This block guides 342 spring pins onto a chip's emitter and shares their 300 A pulses. Sizes in mm from the field's centre, z down from the face toward the chip.

- Pins: nine pairs of columns, pairs at 1.43, columns 0.65 apart, 19 rows at 0.65. Bodies and collars are 0.5 in diameter, tip shafts 0.3. Each collar must stop at z 0.4, pushed up with 0.15 N; bodies slide down up to 1.2.
- Copper retainer behind: seats at z 3.3, with a channel 14.3 wide and 1.8 deep across its middle. M1.6 screws from it enter 1.7 at (8.9, 3.1) and (−8.9, −3.1).
- M2 pan heads, 1.3 high, at (±12, ±4.5) bear at z 1.5 and stay below the face.
- Two 2.02x12 dowels, held here at (±10, 0), start at z 0.2.
- Room: a 30.4x15 window; an insulating block begins at y −7.3.

Tips should stay in one plane within 0.05. We make 200 a year.

All the pins are at one potential, so the block can be live. Chromium copper, milled and gold plated, carries their current and heat away through the bore walls.

Each bore is 0.55 mm, 0.05 mm over the pin's body before plating, and narrows to 0.4 mm at z 0.4. The collar stops there, so the steps set the tip plane. Neighbouring bores leave only 0.1 mm of copper; they are cut in one set-up with the dowel holes, to keep the pattern true.

The seat is only 3.3 mm below the face, which would make short guides. A rib 14 mm wide and 1.7 mm high reaches into the retainer's channel and makes the bores 4.6 mm deep, so the tips lean less.

The outline is 29.5 x 14.3 mm, 0.15 mm short of the insulating block. Dowel holes are cut at 2.01 mm to leave room for plating. The M1.6 threads are blind and end under 0.35 mm of copper, so the face stays closed.

The model, in build123d:

```python
"""Power block, face up: z = 0 is the rib's underside and z runs up, so the face, the brief's z 0, is at z = 5."""

from math import radians, tan
from build123d import *

def pair(x, y):
    return [(-x, y), (x, y)]


def spaced(count, pitch):
    return [(n - (count - 1) / 2) * pitch for n in range(count)]


def octagon(width, depth, corner, y=0, front_corner=None):
    """A rectangle with chamfered corners, clockwise."""
    x, back, front, f = width / 2, y + depth / 2, y - depth / 2, front_corner or corner
    right = [(x - corner, back), (x, back - corner), (x, front + f), (x - f, front)]
    return right + [(-u, v) for u, v in reversed(right)]


POWER_TIPS = 1.7
FULL_STROKE = 1.2
PIN_L = 11
BORE_D = 0.55
BARREL_L = 6.7
COLLAR_L = 0.2
REAR_GUIDE_L = 0.8
BARREL_Z = REAR_GUIDE_L + FULL_STROKE
PAIRS, PAIR_PITCH, ROWS, PIN_PITCH = 9, 1.43, 19, 0.65
POWER_PINS = [(x + side, y) for x in spaced(PAIRS, PAIR_PITCH) for side in spaced(2, PIN_PITCH) for y in spaced(ROWS, PIN_PITCH)]
GUIDE_D = 0.4
GUIDE_MOUTH = 0.05
POWER_GUIDE_L = PIN_L - POWER_TIPS - BARREL_Z - BARREL_L - COLLAR_L
M16, M2, M3, M4 = 1.6, 2, 3, 4
PITCH = {M16: 0.35, M2: 0.4, M3: 0.5, M4: 0.7}
CBORE_D, CBORE_DEPTH, MOUTH = 4, 1.5, 0.15
M2_CLEAR = 2.4
PRESS_D = 2
PLATED_PRESS_D = PRESS_D + 0.01  # where the plating lines the hole
DRILL_POINT = 140
BLOCK_W = 29.5
CORNER = 2.1
BLEND = 0.3
EDGE = 0.08
POWER_D, POWER_RIM = 14.3, 3.3
RIB_W, RIB_H = 14, 1.7  # under the pin field, so that the block alone guides the barrels
POWER_T = RIB_H + POWER_RIM
POWER_OUTLINE = octagon(BLOCK_W, POWER_D, CORNER)
SCREW_Y = 4.5
POWER_SCREWS = pair(12, SCREW_Y) + pair(12, -SCREW_Y)
POWER_DOWELS = pair(10, 0)  # fast in the block: they lead the retainer over the pins, and then both onto the copper plate behind, to which they are screwed
POWER_RETAINER_SCREWS = [(side * 8.9, side * 3.1) for side in (-1, 1)]
POWER_TAP = 2.15
POWER_TAP_DRILL = 2.95
UP = (Align.CENTER, Align.CENTER, Align.MIN)


def point(d):
    """Length of a drill's point."""
    return d / 2 / tan(radians(DRILL_POINT / 2))


def outline(corners, z=0, blend=0):
    with BuildSketch(Plane.XY.offset(z)) as sketch:
        Polygon(*reversed(corners), align=None)
        if blend:
            fillet(sketch.vertices(), blend)
    return sketch.sketch


def turned(*profile):
    """A solid of revolution about z, from (diameter, z) corners."""
    ends = [(0, z) for d, z in (profile[-1], profile[0]) if d]
    with BuildPart() as solid:
        with BuildSketch(Plane.XZ):
            Polygon(*[(d / 2, z) for d, z in profile], *ends, align=None)
        revolve(axis=Axis.Z)
    return solid.part


def holes(places, profile):
    """Cuts a hole of this profile at each place."""
    form = turned(*profile)
    with Locations(*places):
        add(form, mode=Mode.SUBTRACT)


def through(d, thickness, mouth=MOUTH, floor=0):
    """Profile of a hole with a chamfered upper mouth."""
    return [(d, floor), (d, thickness - mouth), (d + 2 * mouth, thickness)]


def lead_in(d, thickness, mouth=MOUTH, z=0):
    """The same, chamfered below as well for a dowel that enters there."""
    return [(d + 2 * EDGE, z)] + through(d, thickness, mouth, z + EDGE)


def pan_seat(thickness, mouth=MOUTH):
    """Profile of a counterbore for an M2 pan head."""
    floor = thickness - CBORE_DEPTH
    return [(M2_CLEAR, 0), (M2_CLEAR, floor)] + through(CBORE_D, thickness, mouth, floor)


def tapped(d, tap, drill, z=0, way=1):
    """Profile of a blind tapped hole."""
    core = d - PITCH[d]
    return [(w, z + way * h) for w, h in ((d, 0), (d, tap), (core, tap), (core, drill - point(core)), (0, drill))]


def pin_bore(step, end):
    """Profile of a barrel's bore, which narrows at the step to let only the tip out."""
    return [(BORE_D, 0), (BORE_D, step - point(BORE_D - GUIDE_D)), (GUIDE_D, step), (GUIDE_D, end)]


with BuildPart() as block:
    extrude(outline(POWER_OUTLINE, RIB_H, BLEND), POWER_RIM)
    chamfer(block.edges().group_by(Axis.Z)[-1], EDGE)
    Box(RIB_W, POWER_D, RIB_H, align=UP)
    holes(POWER_SCREWS, pan_seat(POWER_T))
    holes(POWER_DOWELS, lead_in(PLATED_PRESS_D, POWER_T, z=RIB_H))
    holes(POWER_RETAINER_SCREWS, tapped(M16, POWER_TAP, POWER_TAP_DRILL, RIB_H))
    holes(POWER_PINS, pin_bore(POWER_T - POWER_GUIDE_L, POWER_T - GUIDE_MOUTH) + [(GUIDE_D + 2 * GUIDE_MOUTH, POWER_T)])

result = block.part
```
